- Left half of the screen housing on a delivery robot's tower; a right half meets it at the middle plane.
- Datum: centre of the screen's face, which leans back 27.5 degrees.
- In the face: bezel 228 x 174 x 1.5 in aluminium, window 210 x 148 x 3, display 206 x 142 x 7.5 (320 g).
- Depth camera 118 x 37 x 24, looking 30 degrees down: 10 forward, 128 below.
- Tower front: upright, 28 behind; from 42 below the datum upward it leans back 18 degrees. M4 screws come from inside it, 114 to the left, 74 below and 16 above.
- Scanner's pedestal, 72 across with a spigot of 38: axis 92 behind, foot 83 above.
- Rain must stay out from -10 to 60 °C.
- 30 a year.

The housing flares in both directions and ends on a leaning tower, with seats at five angles. At 30 a year no mould pays for that, so it is printed in PA12 powder, which needs no supports, then sanded and painted. Walls are 3 thick.

Two chamfered pegs of 3, 182 apart on the joint face, line this half up with the other before bonding.

Nylon moves more than the aluminium bezel: 228 x 70 K x 0.000077/2 = 0.6 a side. The recess therefore leaves 0.8 all round, and bezel and window each lie on a dry land of 1.5 beside a bed 1 deep for elastic glue.

Round bosses take melted-in inserts for the tower's screws and the display's bracket. The rim stops 1.4 to 1.8 from the tower, for a foam seal. A seat of 42 x 3.5 round the spigot's hole takes an O-ring.

CAD program (CadQuery, mm):

```python
"""Left head. The origin is the centre of the screen's face, with y up the face and z out of it. The tower's places are given from the ground under the drive axle, y to the rear and z up; SEEN brings them to the face."""

from math import atan, cos, degrees, radians, sin, tan
import cadquery as cq

SIDES = (1, -1)  # left, right
CLEAR = {3: 3.4, 4: 4.5, 5: 5.5, 6: 6.6, 8: 9}  # clearance holes, ISO 273 medium
TOP_T = 3
WALL_TOP = 223
CHASSIS_TOP = WALL_TOP + TOP_T
DRAFT = 3
TOWER_HALF = 170
TOWER_Y = -3
TOWER_REAR = 126
TOWER_TOP = 898
TOWER_CORNER = 44
TOWER_KNEE, TOWER_TOP_Y, TOWER_BEVEL, TOWER_CREASE = 790, 32, (20, 6), 6
TOWER_LEAN = degrees(atan((TOWER_TOP_Y - TOWER_Y) / (TOWER_TOP - TOWER_KNEE)))
LIDAR_Y = 61
PEDESTAL_D = 72
PEDESTAL_FOOT = 915
SPIGOT_D = 38
COLLAR_TOP, COLLAR_T = PEDESTAL_FOOT - 1, 6  # the pedestal's foot is part of the head
SPIGOT_SEAT = (42, 3.5)
FACE_Y, FACE_Z, FACE_LEAN, HEAD_WALL = -31, 832, 27.5, 3
HEAD_GAP = 1.4
HEAD_ROWS = [(0, 236, 182, 0, 34), (-3, 244, 190, 0, 38), (-14, 260, 195, -1, 42), (-34, 280, 200, -1, 48), (-66, 296, 206, -1, 60), (-112, 304, 214, -1, 68)]  # depth, width, height, middle, corner
BEZEL, BEZEL_T, SCREEN = (228, 174, 30), 1.5, (192, 130)
GLASS, GLASS_T, FACE_T = (210, 148, 6), 3, 7.5
BEZEL_PLAY, GLUE_BED, GLUE_LAND = 0.8, 1, 1.5  # bezel and glass each lie on a land, beside a bed of elastic glue that lets the nylon grow and shrink
DISPLAY_T = 7.5
BRACKET_EAR = (80, 80, 7)  # x, y and half width
BRACKET_SCREWS = [(s * BRACKET_EAR[0], k * BRACKET_EAR[1]) for s in SIDES for k in SIDES]
HEAD_PEG, HEAD_PEG_L, HEAD_PEG_LEAD, HEAD_PEG_Y = 3, 5, 0.5, 91
HEAD_BROW, HEAD_BROW_R = [(102, -52.5), (132, -27.5)], 25  # x and depth: over the tower's top the rim ends while it is still 1 thick
HEAD_SCREWS = [(s * 114, z) for z in (758, 848) for s in SIDES]
POD_Y, POD_Z, POD_DIP, POD, DEPTH_CAMERA, DEPTH_CAMERA_T, DEPTH_CAMERA_HOLES, DEPTH_CAMERA_ROW = -41, 704, 30, (130, 48, 16), (118, 37, 12), 24, 45, 8
CAMERA_WAY = 12
CAMERA_SEAT = (17, 1.2)
UP = (True, True, False)


def between(x0, x1, y0, y1):
    """A rectangle by its edges."""
    return cq.Wire.makePolygon([(x0, y0, 0), (x1, y0, 0), (x1, y1, 0), (x0, y1, 0)], close=True)


def rounded(width, height, corner):
    """A centred rectangle with rounded corners."""
    return cq.Sketch().rect(width, height).vertices().fillet(corner)


def both_sides(points):
    """Half an outline and its mirror image in x."""
    return points + [(-x, y) for x, y in points[::-1]]


FACE = cq.Plane(origin=(0, FACE_Y, FACE_Z), xDir=(1, 0, 0), normal=(0, -cos(radians(FACE_LEAN)), sin(radians(FACE_LEAN))))
POD_FACE = cq.Plane(origin=(0, POD_Y, POD_Z), xDir=(1, 0, 0), normal=(0, -cos(radians(POD_DIP)), -sin(radians(POD_DIP))))


def tower_front(x, z):
    """The plane on the tower's front at x, z."""
    lean = radians(TOWER_LEAN) * (z > TOWER_KNEE)
    return cq.Plane(origin=(x, TOWER_Y + (z - TOWER_KNEE) * tan(lean), z), xDir=(1, 0, 0), normal=(0, -cos(lean), sin(lean)))


def tower_outline(y):
    """The tower's section at y."""
    inset = (TOWER_REAR - y) * tan(radians(DRAFT))
    wire = between(inset - TOWER_HALF, TOWER_HALF - inset, CHASSIS_TOP, TOWER_TOP - inset)
    wire = wire.fillet2D(TOWER_CORNER - inset, [v for v in wire.Vertices() if v.Y > CHASSIS_TOP + 1])
    return wire.moved(cq.Location(cq.Plane.named("XZ", origin=(0, y, 0))))


def tower_body():
    """The tower as a solid."""
    lean = tan(radians(TOWER_LEAN))
    along, across = TOWER_BEVEL
    profile = (
        cq.Workplane("YZ", origin=(-2 * TOWER_HALF, 0, 0))
        .polyline([
            (TOWER_Y, CHASSIS_TOP),
            (TOWER_REAR, CHASSIS_TOP),
            (TOWER_REAR, TOWER_TOP + 5),
            (TOWER_Y + (TOWER_TOP + 5 - TOWER_KNEE) * lean, TOWER_TOP + 5),
            (TOWER_Y, TOWER_KNEE),
        ])
        .close()
        .extrude(4 * TOWER_HALF)
        .edges(cq.selectors.NearestToPointSelector((0, TOWER_Y, TOWER_KNEE)))
        .fillet(120)
    )
    body = cq.Workplane(obj=cq.Solid.makeLoft([tower_outline(y) for y in (TOWER_REAR, TOWER_Y - 1)], True)).intersect(profile)
    edge = body.faces("<Y").edges(">X")
    # chamfer lays its first length on the edge's first face; across belongs on the front
    first = edge.val().ancestors(body.val(), "Face").Faces()[0]
    lengths = (across, along) if abs(first.normalAt().y) > 0.9 else (along, across)
    return (
        edge.chamfer(*lengths)
        .edges()
        .filter(lambda e: e.BoundingBox().zmin < CHASSIS_TOP + 1 and e.Length() > 400 and e.Center().y < TOWER_REAR / 2)
        .fillet(TOWER_CREASE)
    )


def head_body(wall=0):
    """The head as a solid, less a skin of wall."""

    def section(depth, width, height, middle, corner):
        wire = between(wall - width / 2, width / 2 - wall, wall - height / 2, height / 2 - wall)
        return wire.fillet2D(corner - wall, wire.Vertices()).moved(cq.Location((0, middle, depth)))

    body = cq.Workplane(obj=cq.Solid.makeLoft([section(*row) for row in HEAD_ROWS[1:]]))
    if wall:
        return body.cut(cq.Workplane("XY", origin=(0, 0, -FACE_T * wall / HEAD_WALL)).rect(400, 400).extrude(50))
    return body.union(cq.Workplane(obj=cq.Solid.makeLoft([section(*row) for row in HEAD_ROWS[:2]], True)))


SEEN = cq.Location(FACE).inverse  # the robot, from the face
COLLAR = cq.Plane(SEEN * cq.Location((0, LIDAR_Y, COLLAR_TOP)))
CHIN = cq.Plane(SEEN * cq.Location(POD_FACE))
SEATS = [SEEN * cq.Location(tower_front(*at)) for at in HEAD_SCREWS]

# The hollow head and the pedestal's foot, before they are trimmed to the tower
behind = (
    cq.Workplane("XZ")
    .polyline(both_sides([*HEAD_BROW, (HEAD_BROW[-1][0], 2 * HEAD_ROWS[-1][0])]))
    .close()
    .extrude(-HEAD_ROWS[-1][2])
    .edges("|Y")
    .edges(">>Z[1]")
    .fillet(HEAD_BROW_R)
)
head = (
    head_body()
    .cut(behind)
    .union(cq.Workplane(COLLAR).circle(PEDESTAL_D / 2).extrude(-24))
    .cut(head_body(HEAD_WALL))
    .cut(cq.Workplane(COLLAR).workplane(offset=-COLLAR_T).circle(PEDESTAL_D / 2 - HEAD_WALL).extrude(-24))
)
head = head.cut(cq.Workplane(obj=tower_body().val().moved(SEEN * cq.Location((0, -HEAD_GAP, HEAD_GAP)))))

bosses = (
    cq.Workplane()
    .pushPoints(SEATS)
    .cylinder(80, 6, centered=UP)
    .intersect(head_body(HEAD_WALL / 2))
    .union(cq.Workplane("XY", origin=(0, 0, 1 - FACE_T)).pushPoints(BRACKET_SCREWS).circle(5).extrude(-DISPLAY_T - 1))
)
pod = (
    cq.Workplane(CHIN)
    .placeSketch(rounded(*POD))
    .extrude(-DEPTH_CAMERA_T - HEAD_WALL)
    .faces(cq.selectors.DirectionMinMaxSelector(CHIN.zDir))
    .edges()
    .fillet(3)
)
head = (
    head.union(bosses)
    .union(pod)
    .cut(cq.Workplane(COLLAR).circle(SPIGOT_D / 2 + 0.4).extrude(-2 * COLLAR_T))
    .cut(cq.Workplane(COLLAR).circle(SPIGOT_SEAT[0] / 2).extrude(-SPIGOT_SEAT[1]))
)

rebates = [
    ((BEZEL[0] + 2 * BEZEL_PLAY, BEZEL[1] + 2 * BEZEL_PLAY, BEZEL[2] + BEZEL_PLAY), BEZEL_T),
    ((GLASS[0] + 2, GLASS[1] + 2, GLASS[2]), BEZEL_T + GLASS_T),
    ((SCREEN[0] + 4, SCREEN[1] + 4, 2), FACE_T + 1),
]
for size, depth in rebates:
    head = head.cut(cq.Workplane().placeSketch(rounded(*size)).extrude(-depth))
for (size, depth), ((width, height, corner), _) in zip(rebates, rebates[1:]):
    land = rounded(width + 2 * GLUE_LAND, height + 2 * GLUE_LAND, corner + GLUE_LAND)
    bed = (
        cq.Workplane("XY", origin=(0, 0, -depth))
        .placeSketch(rounded(*size))
        .extrude(-GLUE_BED)
        .cut(cq.Workplane("XY", origin=(0, 0, -depth)).placeSketch(land).extrude(-GLUE_BED))
    )
    head = head.cut(bed)

head = head.cut(
    cq.Workplane(CHIN)
    .placeSketch(rounded(DEPTH_CAMERA[0] + 0.8, DEPTH_CAMERA[1] + 0.8, DEPTH_CAMERA[2]))
    .extrude(-DEPTH_CAMERA_T)
)
for xs, d, depth in (
    ((-DEPTH_CAMERA_HOLES / 2, DEPTH_CAMERA_HOLES / 2), CLEAR[3], 1.5 * HEAD_WALL),
    ((0,), CAMERA_WAY, 1.5 * HEAD_WALL),
    ((0,), *CAMERA_SEAT),
):
    head = head.cut(
        cq.Workplane(CHIN)
        .workplane(offset=-DEPTH_CAMERA_T)
        .pushPoints([(x, DEPTH_CAMERA_ROW) for x in xs])
        .circle(d / 2)
        .extrude(-depth)
    )
head = head.cut(cq.Workplane().pushPoints(SEATS).cylinder(9, 5 / 2, centered=UP)).cut(
    cq.Workplane("XY", origin=(0, 0, -FACE_T - DISPLAY_T)).pushPoints(BRACKET_SCREWS).circle(4 / 2).extrude(6.5)
)

# The head is wider than the powder bed: two halves on pegs are bonded, filled and painted as one
pegs = (
    cq.Workplane("YZ")
    .pushPoints([(s * HEAD_PEG_Y, -(BEZEL_T + FACE_T) / 2) for s in SIDES])
    .circle(HEAD_PEG / 2)
    .extrude(-HEAD_PEG_L)
    .faces("<X")
    .edges()
    .chamfer(HEAD_PEG_LEAD)
)
result = head.intersect(cq.Workplane().box(200, 400, 400, centered=(False, True, True))).union(pegs)
```
